We need an endless track for a robot that drives on wet solar glass, 400 a year. It runs round two 20-tooth wheels, 80 mm wide and 43.2 mm in radius, with axles 462 mm apart and 52 mm above the glass. Their tooth gaps are at 14 mm pitch along a line 1.4 mm outside the rim, 6.1 mm deep, with a round bottom of 4.3 mm radius, flanks flared by 15 degrees and edges rounded to 1.5 mm at the rim. Two 12-tooth wheels with the same gaps roll on its lower run. Every wheel has a groove in the middle, 14 mm wide and 8.5 mm deep, to guide the track in skid turns.

For fitting, one wheel moves 25 mm towards the other. Each run is held at 265 N and driving can add 630 N. The track lies in sun and water and must neither stretch nor scratch or mark the glass.

The straight runs take 2 × 33 pitches and the wheels 20, so the loop has 86 teeth and is 1,204 mm long. An endless aramid ply, 77 × 1.2 mm, lies on the pitch line and keeps that length. At 265 + 630 N it carries about 10 MPa.

EPDM stands sun and water. The teeth are 5.6 mm high and taper at 28 degrees a side, more than the gaps' 15, so they roll in and out without scraping. The guide ridge is 12 mm wide and 7.5 mm high, and notched between teeth so that it bends. Its height is set by fitting: with the wheel moved in, lifting the ridge over both rims takes 2 × 437 + 2π × 52.1 = 1,201 mm, just under the loop's length.

Outside, 4 mm ribs every 7 mm give water somewhere to go. The track is cured on a toothed mandrel that parts in the middle of the ridge, as the aramid doesn't let the ridge lift out of a solid one. Narrow grooves between the teeth are left by the noses that hold the cords in place.

The model, in FreeCAD:

```python
"""Track: the rubber, without its aramid ply. Origin midway between the end wheels' axles, in the middle of the width; x along the runs, z across the track, the glass at y = -52."""

import math
import FreeCAD as App
import Part
from FreeCAD import Vector

UP = Vector(0, 0, 1)
PITCH, PITCH_LINE, END_TEETH, RUN_TEETH = 14, 1.4, 20, 33
END_R = END_TEETH * PITCH / math.tau - PITCH_LINE
AXLE_X, AXLE_Z = RUN_TEETH * PITCH / 2, 52
TRACK_W = 80
TOOTH_R, TOOTH_H, TOOTH_FLANK, RIB_W, RIB_H = 3.4, 5.6, 28, 4, 2.5
RIDGE_W = 12
RIDGE_H = 7.5
CORD_W, CORD_T = 77, 1.2  # aramid cords on the pitch line
NOSE_W, NOTCH_W = 0.8, 3.4  # between the teeth: the groove of the mould's nose that carries the cords, and a notch that lets the ridge bend


def polar(radius, angle, centre=(0, 0)):
    return centre[0] + radius * math.cos(math.radians(angle)), centre[1] + radius * math.sin(math.radians(angle))


def track_places(step, radius):
    """Places round the track, a step of the pitch line apart; x points outward."""
    places = []
    for k in range(round((RUN_TEETH + END_TEETH / 2) * PITCH / step)):
        run = k * step - AXLE_X
        bend = min(max(run, 0), END_TEETH * PITCH / 2)
        angle = bend / (END_TEETH * PITCH) * 360 - 90
        x, y = polar(radius, angle, (AXLE_X - abs(run - bend), 0))
        places.append(App.Placement(Vector(x, y, 0), App.Rotation(UP, angle)))
    half_turn = App.Placement(Vector(0, 0, 0), App.Rotation(UP, 180))
    return places + [half_turn * place for place in places]


def toothed_loop(step, radius, flank, tip=None):
    """A loop round both end wheels with a rib at each step. flank: height and half width of its foot and its crest; tip: the height of a round crest."""
    (_, half), crest = flank
    foot, edges = math.sqrt(radius**2 - half**2) - radius, []
    at = lambda place, x, y: place.multVec(Vector(x, y, 0))
    places = track_places(step / 2, radius)
    for here, between, after in zip(places[::2], places[1::2], places[2::2] + places[:1]):
        first, last = (0 if abs(abs(place.Base.y) - radius) < 1e-6 else foot for place in (here, after))
        root, next_root = ((x, half + (crest[1] - half) * x / crest[0]) for x in (first, last))
        a, b, c, d = (at(here, x, side * y) for (x, y), side in ((root, -1), (crest, -1), (crest, 1), (root, 1)))
        top = Part.Arc(b, at(here, tip, 0), c) if tip else Part.LineSegment(b, c)
        e = at(after, next_root[0], -next_root[1])
        land = Part.Arc(d, between.Base, e) if first or last else Part.LineSegment(d, e)
        edges += [curve.toShape() for curve in (Part.LineSegment(a, b), top, Part.LineSegment(c, d), land)]
    return Part.Wire(edges)


def slot(radius, width):
    """A solid with round ends about both axles, in the middle of the width."""
    z = -width / 2
    a, b = Vector(-AXLE_X, -radius, z), Vector(AXLE_X, -radius, z)
    c, d = Vector(AXLE_X, radius, z), Vector(-AXLE_X, radius, z)
    curves = [
        Part.LineSegment(a, b),
        Part.Arc(b, Vector(AXLE_X + radius, 0, z), c),
        Part.LineSegment(c, d),
        Part.Arc(d, Vector(-AXLE_X - radius, 0, z), a),
    ]
    return Part.Face(Part.Wire([curve.toShape() for curve in curves])).extrude(UP * width)


def make_track_cord():
    outside = slot(END_R + PITCH_LINE + CORD_T / 2, CORD_W)
    return outside.cut(slot(END_R + PITCH_LINE - CORD_T / 2, CORD_W))


def track_body():
    x, y = polar(TOOTH_R, 90 + TOOTH_FLANK, (TOOTH_R - TOOTH_H, 0))
    teeth = toothed_loop(PITCH, END_R, [(0, y - x * math.tan(math.radians(TOOTH_FLANK))), (x, y)], -TOOTH_H)
    ribs = toothed_loop(PITCH / 2, AXLE_Z - RIB_H, [(0, RIB_W / 2), (RIB_H, RIB_W / 2)])
    band = Part.makeFace([ribs, teeth], "Part::FaceMakerBullseye")
    band.translate(Vector(0, 0, -TRACK_W / 2))
    lands = track_places(PITCH / 2, END_R)[1::2]

    ridge = slot(END_R + 1, RIDGE_W).cut(slot(END_R - RIDGE_H, RIDGE_W))
    track = band.extrude(UP * TRACK_W).fuse(ridge).removeSplitter()

    z = -RIDGE_W / 2
    profile = Part.makePolygon([
        Vector(-RIDGE_H - 1, -NOTCH_W / 2, z),
        Vector(-1, -NOSE_W / 2, z),
        Vector(-1, NOSE_W / 2, z),
        Vector(-RIDGE_H - 1, NOTCH_W / 2, z),
        Vector(-RIDGE_H - 1, -NOTCH_W / 2, z),
    ])
    notch = Part.Face(profile).extrude(UP * RIDGE_W)
    track = track.cut([notch.transformed(place.toMatrix()) for place in lands])

    nose = Part.makeBox(2 * PITCH_LINE, NOSE_W, TRACK_W, Vector(-PITCH_LINE, -NOSE_W / 2, -TRACK_W / 2))
    within = slot(END_R + PITCH_LINE - CORD_T / 2, TRACK_W)
    return track.cut([nose.transformed(place.toMatrix()).common(within) for place in lands])


result = track_body().cut(make_track_cord())
Part.show(result)
```
